A robot's vertical spindle, Ø60, turns in a pair of bearings and comes out of the arm's underside. This piece holds the bearings in from below and seals round the spindle's lower end. Its middle must stay open: a Ø32 shaft, the quill, slides through the hollow spindle and out below. Datum: the arm's lower boss face on the spindle axis, up positive, in mm.

- Boss: recess Ø121, 9.3 deep, with six M4 threads on Ø109, the first 30° from forward; above it a Ø95 H7 bore. The outer bearing ring's face is at +12.
- The spindle has a Ø68 collar from +6 to +12 and reaches down to −46; from −43 down it tapers to Ø58. At −35 it has a 3 mm cross hole through which grease must be fed from outside, with the spindle at zero, where the hole points 105° left of forward.
- The same way must take a 3 mm setting pin.
- Two shaft seals, 60 × 70 × 7, keep grease in and splashes out. Spindle speed: 115 rpm.
- Free room: Ø150, down to −80.
- Yearly need: 400.

Bearing cap, seal carrier and grease feed share one axis, so one turned piece can do all three. I take 6061-T6: it cuts fast and takes paint.

- The flange is Ø120 × 9 and sinks into the boss. A 3 mm spigot of Ø94.96 centres it in the bearing bore.
- The spigot's end meets the bearing ring at +12 while the flange is still 0.3 mm short of its seat, so the six screws press on the ring.
- Below the boss the body steps from Ø97 to Ø82 and ends at −47.
- One seal sits at the lower end, the other just under the spindle's collar, which turns in an Ø87 bore. Between them a Ø61 bore leaves 0.5 mm round the spindle as a grease gallery. Both seals go in with the lip toward the gallery, so the lower lip runs above the spindle's taper.
- An M6 nipple thread at −35 leads into a 3 mm hole, in line with the spindle's. With the nipple out, the setting pin goes through both.

At 115 rpm the lips run at 0.36 m/s, which is easy for rubber.

CAD program (CadQuery, mm):

```python
"""Quill nose. It is also the cap of the spindle's bearings."""

from math import cos, hypot, radians, sin
import cadquery as cq

PITCH = {3: 0.5, 4: 0.7, 5: 0.8, 6: 1, 8: 1.25, 10: 1.5, 12: 1, 16: 1}  # M12 and M16 are the fine threads of fittings and sockets
CLEARANCE = {3: 3.4, 4: 4.5, 5: 5.5, 6: 6.6, 8: 9, 10: 11}
COUNTERBORE = {4: 8, 5: 10, 6: 11, 8: 15}
SLIP = 0.04
NOSE_Z = 444
NOSE_STEPS = ((97, 25), (82, 47))  # diameter, depth under the boss
NOSE_FLANGE, NOSE_SPIGOT, NOSE_PCD = (120, 9), 3, 109  # sunk into the boss
SPINDLE_BEARING = (60, 95, 18)
SPINDLE_Z = 398
SPINDLE_LIP = (40, 15)
ROLL_PIN_D = 3
NOSE_SEAL = (60, 70, 7)
SPLINE_NUT_Z = SPINDLE_Z + SPINDLE_LIP[1]


def turned(section):
    """Revolves a section of (diameter, z) or (diameter, z, chamfer) about z."""
    points = [(d / 2, z) for d, z in chamfered(section)]
    return cq.Workplane("XZ").polyline(points).close().revolve(360, (0, 0, 0), (0, 1, 0))


def chamfered(section):
    points = []
    for before, (d, z, *size), after in zip([section[-1], *section], section, [*section[1:], section[0]]):
        for other in (before, after) if size else ():
            share = size[0] / hypot((other[0] - d) / 2, other[1] - z)
            points.append((d + (other[0] - d) * share, z + (other[1] - z) * share))
        points += [] if size else [(d, z)]
    return points


(NOSE_D, NOSE_STEP), (NOSE_TIP_D, NOSE_H) = NOSE_STEPS
NOSE_TOP, SPINDLE_D = NOSE_FLANGE[1] + NOSE_SPIGOT, SPINDLE_BEARING[0]
GALLERY_D, NOSE_FLOOR = SPINDLE_D + 1, 4
NOSE_SECTION = [(NOSE_TIP_D, -NOSE_H, 1), (NOSE_TIP_D, -NOSE_STEP), (NOSE_D, -NOSE_STEP, 1), (NOSE_D, 0), (NOSE_FLANGE[0], 0, 0.5), (*NOSE_FLANGE, 0.5),
                (SPINDLE_BEARING[1] - SLIP, NOSE_FLANGE[1]), (SPINDLE_BEARING[1] - SLIP, NOSE_TOP, 0.5), (SPINDLE_BEARING[1] - 8, NOSE_TOP), (SPINDLE_BEARING[1] - 8, NOSE_FLOOR),
                (NOSE_SEAL[1], NOSE_FLOOR, 0.5), (NOSE_SEAL[1], NOSE_FLOOR - NOSE_SEAL[2]), (GALLERY_D, NOSE_FLOOR - NOSE_SEAL[2]),
                (GALLERY_D, NOSE_SEAL[2] - NOSE_H), (NOSE_SEAL[1], NOSE_SEAL[2] - NOSE_H), (NOSE_SEAL[1], -NOSE_H, 0.5)]
NIPPLE_Z, NIPPLE_TURN = SPLINE_NUT_Z - 4, radians(105)
NIPPLE = cq.Plane(
    origin=(NOSE_TIP_D / 2 * cos(NIPPLE_TURN), NOSE_TIP_D / 2 * sin(NIPPLE_TURN), NIPPLE_Z - NOSE_Z),
    xDir=(0, 0, 1),
    normal=(cos(NIPPLE_TURN), sin(NIPPLE_TURN), 0),
)
UNDERSIDE = cq.Plane(origin=(0, 0, 0), xDir=(1, 0, 0), normal=(0, 0, -1))

# screws, their heads sunk from below
nose = (
    turned(NOSE_SECTION)
    .copyWorkplane(cq.Workplane(UNDERSIDE))
    .polarArray(NOSE_PCD / 2, 30, 360, 6)
    .cboreHole(CLEARANCE[4], COUNTERBORE[4], 4.2, NOSE_FLANGE[1] + 1)
)

# grease nipple: thread, tap drill and grease way
for d, depth in (
    (6, 7.5),
    (6 - PITCH[6], 7.5 + 2 * PITCH[6]),
    (ROLL_PIN_D, (NOSE_TIP_D - SPINDLE_D) / 2 + 1),
):
    nose = nose.cut(cq.Workplane(NIPPLE).circle(d / 2).extrude(-depth))

result = nose
```
